On a robot's tool post, a gripper must sit off to one side, so that it reaches past the wrist. The beam carries it there. Datum: the post's end face and axis; the gripper lies toward 0°.

- Post: 104 mm across, with a spigot of 50 mm, 5 mm high. Six M8 screws on an 80 mm circle, the first at 30°, come through the beam from the gripper's side; their heads bear 12 mm above the post.
- Gripper: 84 mm across, axis 72 mm from the post's. Spigot 32 mm, 3 mm high; four M6 threads at ±12 mm along the beam and ±28 mm across it.
- Two 6 mm hoses arrive on the side away from the gripper and need a clip with an M6 screw.
- A buffer 20 mm across, with an M6 stud 10 mm long, guards the gripper's end.
- Gripper with fingers and blank: under 4 kg.
- For 1,500 arms a year.

The load is small, so the beam's outline simply follows what it carries. It is a disc of 54 mm radius over the post, one of 45 mm round the gripper's seat, and a tail of 34 mm radius on the far side, joined by straight flanks. The tail gives the hose clip a flat place, so the hoses are held before they reach the gripper's fittings.

It is milled to 58 mm from 60 mm plate of 6061-T6, from both sides; the two threads in its edge are made from the flank and from the end. Then it is tumbled and powder coated, with the bores, threads, screw seats and both joint faces masked, since the coat would close the bores and creep under the screws. The M8 heads sink into pockets from the gripper's side, down to a 12 mm floor. The gripper partly covers two of these pockets, so it goes on last.

The gripper's own M6 screws come from the post's side, through 20 mm of metal. At 72 mm offset they lie outside the post, where a key still reaches them. Bores of 50 and 32 mm centre the post and the gripper, and the buffer's thread is in the rounded end. On the bare 45 mm radius the buffer would rock, with a gap of 1.1 mm at either side, so it sits in a spotface 22 mm across and 1.5 mm deep. The thread's 11 mm count from the floor of that seat.

The part in CadQuery (millimetres):

```python
"""Gripper beam."""

import math
import cadquery as cq

PITCH = {3: 0.5, 4: 0.7, 5: 0.8, 6: 1, 8: 1.25, 10: 1.5, 12: 1.75, 16: 2}
CLEAR = {3: 3.4, 4: 4.5, 5: 5.5, 6: 6.6, 8: 9, 10: 11, 12: 13.5, 16: 17.5}
HEAD_SEAT = {5: 10, 6: 11, 8: 16, 10: 17, 12: 22, 16: 27}


def polar(r, angle, x=0, y=0):
    return x + r * math.cos(math.radians(angle)), y + r * math.sin(math.radians(angle))


FLANGE_PILOT = 50
BEAM_THICK = 58
GRIPPER_X = 72
NOSE_R, HUB_R, TAIL_R = 45, 54, 34
TAIL_X = -62
GRIPPER_PILOT, GRIPPER_GRIP, BEAM_GRIP = 32, 20, 12
NOSE_FLANK = 90 - math.degrees(math.asin((HUB_R - NOSE_R) / GRIPPER_X))
BEAM_FLANK = 90 + math.degrees(math.asin((TAIL_R - HUB_R) / TAIL_X))
BUFFER = (20, 20, 10)
CLIP_BORE = {"base": 25, "frame": 14, "loop": 21, "arm": 18, "conduit": 21, "hose": 12}


def clip_screw(bore):
    """Where a P-clip's screw stands beside the bundle."""
    return 0, bore / 2 + 10


BEAM_CLIP = cq.Plane(
    origin=(*polar(58.5 - clip_screw(CLIP_BORE["hose"])[1], BEAM_FLANK + 90, *polar(HUB_R, BEAM_FLANK)), BEAM_THICK / 2),
    xDir=(0, 0, 1),
    normal=(*polar(1, BEAM_FLANK), 0),
)
BEAM_NOSE = cq.Plane(  # the floor of the buffer's seat
    origin=(GRIPPER_X + NOSE_R - 1.5, 0, BEAM_THICK / 2), xDir=(0, 1, 0), normal=(1, 0, 0)
)


def tapped_hole(plane, d, depth):
    """A blind thread with its drill's run-out and point, down from the plane."""
    r = (d - PITCH[d]) / 2
    deep = depth + 2.5 * PITCH[d]
    hole = (
        cq.Workplane("XZ")
        .polyline([
            (0, -deep - r * math.tan(math.radians(20))),
            (r, -deep),
            (r, -depth),
            (d / 2, -depth),
            (d / 2, 0),
            (0, 0),
        ])
        .close()
        .revolve(360, (0, 0, 0), (0, 1, 0))
    )
    return cq.Workplane(obj=hole.val().moved(plane.location))


beam = (
    cq.Workplane("XY")
    .moveTo(*polar(NOSE_R, -NOSE_FLANK, GRIPPER_X))
    .threePointArc((GRIPPER_X + NOSE_R, 0), polar(NOSE_R, NOSE_FLANK, GRIPPER_X))
    .lineTo(*polar(HUB_R, NOSE_FLANK))
    .threePointArc((0, HUB_R), polar(HUB_R, BEAM_FLANK))
    .lineTo(*polar(TAIL_R, BEAM_FLANK, TAIL_X))
    .threePointArc((TAIL_X - TAIL_R, 0), polar(TAIL_R, -BEAM_FLANK, TAIL_X))
    .lineTo(*polar(HUB_R, -BEAM_FLANK))
    .threePointArc((0, -HUB_R), polar(HUB_R, -NOSE_FLANK))
    .close()
    .extrude(BEAM_THICK)
)

# post pilot
beam = beam.cut(cq.Workplane("XY").circle(FLANGE_PILOT / 2).extrude(6))
beam = beam.edges(cq.selectors.NearestToPointSelector((0, 0, 0))).chamfer(0.5)

# gripper pilot
beam = beam.cut(
    cq.Workplane("XY", origin=(GRIPPER_X, 0, BEAM_THICK)).circle(GRIPPER_PILOT / 2).extrude(-4)
)
beam = beam.edges(cq.selectors.NearestToPointSelector((GRIPPER_X, 0, BEAM_THICK))).chamfer(0.5)

# gripper screws, with their heads sunk from below
beam = (
    beam.faces("<Z")
    .workplane(origin=(GRIPPER_X, 0, 0))
    .rarray(24, 56, 2, 2)
    .cboreHole(CLEAR[6], HEAD_SEAT[6], BEAM_THICK - GRIPPER_GRIP)
)

# tool bolts, with their heads sunk from above
beam = (
    beam.faces(">Z")
    .workplane(origin=(0, 0, BEAM_THICK))
    .polarArray(40, 30, 360, 6)
    .cboreHole(CLEAR[8], HEAD_SEAT[8], BEAM_THICK - BEAM_GRIP)
)

# clip screw
beam = beam.cut(tapped_hole(BEAM_CLIP, 6, 11.5))

# buffer seat and thread
beam = beam.cut(cq.Workplane(BEAM_NOSE).circle((BUFFER[0] + 2) / 2).extrude(2))
beam = beam.cut(tapped_hole(BEAM_NOSE, 6, BUFFER[2] + 1))

result = beam
```
